In a generator's recoil starter, this part stores the rope and turns the flywheel when the rope is pulled. Heights run forward from the flywheel's face along the crankshaft's axis.

- Two opposed pawls on the flywheel, at 0.3 to 7.8 mm, spring inward to a radius of 14 mm and lift out to 19.3 mm.
- Inside them: a 20 mm washer to 2 mm, then a nut 18.5 mm over corners and the shaft's end, to 11.5 mm.
- Pivot: a fixed post from the front, 12 mm diameter, tapering to 11.6 mm at its end, at 28 mm. A washer 13.6 × 1 mm is screwed to that end.
- Rope: 3.5 mm, about 1 m wound up, leaving 40 mm from the axis at 31 mm. Pull 200 N.
- Rewind spring: strip 0.5 × 6 mm at 38.5 to 44.5 mm, hooked in at a radius of 8 to 10 mm.
- Fixed: cage, 47 mm radius; spring drum, from 37.6 mm; roof, at 45.6 mm.
- 50,000 a year.

The reel is a pulley, a ratchet and a bearing in one moulding of PA6 with 30% glass. Two slides form the groove, and one carries the pin for the rope's hole.

The groove's floor has a radius of 30 mm and takes two turns of the soft rope side by side. Three layers hold 1.3 m and reach 40.5 mm, so flanges of 45 mm keep the rope in and still clear the cage.

A hollow neck reaches back to the pawls, 22.6 mm inside to pass over washer and nut. It has four teeth, from 14 to 18 mm in radius. An even number lets both opposed pawls bite together. The pull gives 200 × 40 = 8,000 N·mm, or 250 N on each pawl at 16 mm. Over a face of 4 × 7 mm that is 9 MPa.

The drum is cored out from the front. The rope's knot lies in that recess, behind the spring and out of its way. The hub turns on the post with about 0.4 mm of play and has a 1.2 mm slot for the spring's hook.

The model, in FreeCAD:

```python
"""Reel. z runs forward along the crankshaft's axis; the flywheel's face lies at z = 60."""

from math import atan2, cos, degrees, radians, sin, tan
import FreeCAD as App
import Part
from FreeCAD import Vector

PAWL_Z = 60.3
STARTER_Z = 108
REEL_Z = (85, 97)
RATCHET = (14, 18)
KNOT_Z = 92

O = Vector(0, 0, 0)
Z = Vector(0, 0, 1)


def slope(angle):
    return tan(radians(angle))


def polar(r, angle):
    return Vector(r * cos(radians(angle)), r * sin(radians(angle)), 0)


def spun(*points):
    """A solid turned about z from its (r, z) outline."""
    outline = [Vector(r, 0, z) for r, z in points]
    return Part.Face(Part.makePolygon(outline + outline[:1])).revolve(O, Z, 360)


def gap(depth, taper):
    """The space behind one tooth, from z = 0 down; it widens by the taper."""
    low, high = RATCHET
    a = 50
    down = Vector(0, 0, -depth)
    inset = depth * slope(taper)

    foot, root = polar(low, a + 55), polar(low, a + 90)
    back = Part.Arc(polar(high, a), polar(low + 2.2, a + 25), foot).toShape().Curve
    center, radius = back.Center, back.Radius
    b = degrees(atan2(foot.y - center.y, foot.x - center.x))

    # the tooth's back runs on past its tip
    sweep = 80
    normal = polar(1, b - sweep)
    end = center + normal * radius

    # corners well outside the teeth
    far = high + 6
    outer = [
        root,
        polar(far, a + 90),
        polar(far, a + 90) + polar(far, a),
        end + normal * 6,
        end,
    ]
    shift = polar(inset, a + 180)
    lower = [
        outer[0] + shift + down,
        outer[1] + shift + down,
        outer[2] + down,
        outer[3] + down,
        end - normal * inset + down,
    ]

    def side(point, outward):
        return Part.LineSegment(point, point - outward * inset + down).toShape()

    faces = [
        side(end, normal).revolve(center, Z, sweep),
        side(foot, polar(1, a + 55)).revolve(foot, Z, b - a - 55),
        side(foot, polar(1, a + 55)).revolve(O, Z, 35),
        side(root, polar(1, a)).revolve(root, Z, 90),
    ]
    for i in range(4):
        faces.append(Part.Face(Part.makePolygon(
            [outer[i], outer[i + 1], lower[i + 1], lower[i], outer[i]]
        )))
    top = Part.Wire([
        Part.makeCircle(radius, center, Z, b - sweep, b),
        Part.makeCircle(low, O, Z, a + 55, a + 90),
    ] + Part.makePolygon(outer).Edges)
    bottom = Part.Wire([
        Part.makeCircle(radius - inset, center + down, Z, b - sweep, b),
        Part.makeCircle(inset, foot + down, Z, a + 235, b + 180),
        Part.makeCircle(low - inset, down, Z, a + 55, a + 90),
        Part.makeCircle(inset, root + down, Z, a + 180, a + 270),
    ] + Part.makePolygon(lower).Edges)
    faces += [Part.Face(top), Part.Face(bottom)]
    return Part.makeSolid(Part.makeShell(faces))


def ratchet(depth, taper):
    s = Part.makeCylinder(RATCHET[1] + 0.5, depth, Vector(0, 0, -depth))
    space = gap(depth + 0.5, taper)
    for turn in range(0, 360, 90):
        s = s.cut(space.rotated(O, Z, turn))
    return s


z0, z1 = REEL_Z

reel = spun(
    (0, z0), (45, z0), (44.9, z0 + 2), (30, z0 + 2.6),
    (30, z1 - 2.6), (44.9, z1 - 2), (44.8, z1), (27.6, z1),
    (27.3, z0 + 2.6), (9.6, z0 + 2.6), (9.2, STARTER_Z - 3), (0, STARTER_Z - 3),
)
teeth = ratchet(z0 - PAWL_Z - 0.5, 0.55).translated(Vector(0, 0, z0))
reel = reel.fuse(teeth)

reel = reel.cut(
    spun((0, PAWL_Z), (11.3, PAWL_Z), (10.9, z0), (7.2, z0), (7, z0 + 3.3), (0, z0 + 3.3))
)
reel = reel.cut(
    spun((0, z0), (6.2 - (STARTER_Z - z0) * slope(0.5), z0), (6.2, STARTER_Z), (0, STARTER_Z))
)

# takes the spring's inner hook
depth = STARTER_Z - z1 - 1
inset = depth * slope(0.5)
hook = Part.makeWedge(
    -1.2, 0, -0.6, -0.6 + inset, -1.2 + inset,
    1.2, depth, 0.6, 0.6 - inset, 1.2 - inset,
)
hook = hook.rotated(O, Vector(1, 0, 0), -90).translated(Vector(-8.8, 0, STARTER_Z))
reel = reel.cut(hook)

# the rope's knot lies behind it, inside the drum
rope = Part.makeCylinder(2.2, 5, Vector(26, 0, KNOT_Z), Vector(1, 0, 0))
reel = reel.cut(rope)

result = reel.removeSplitter()
Part.show(result)
```
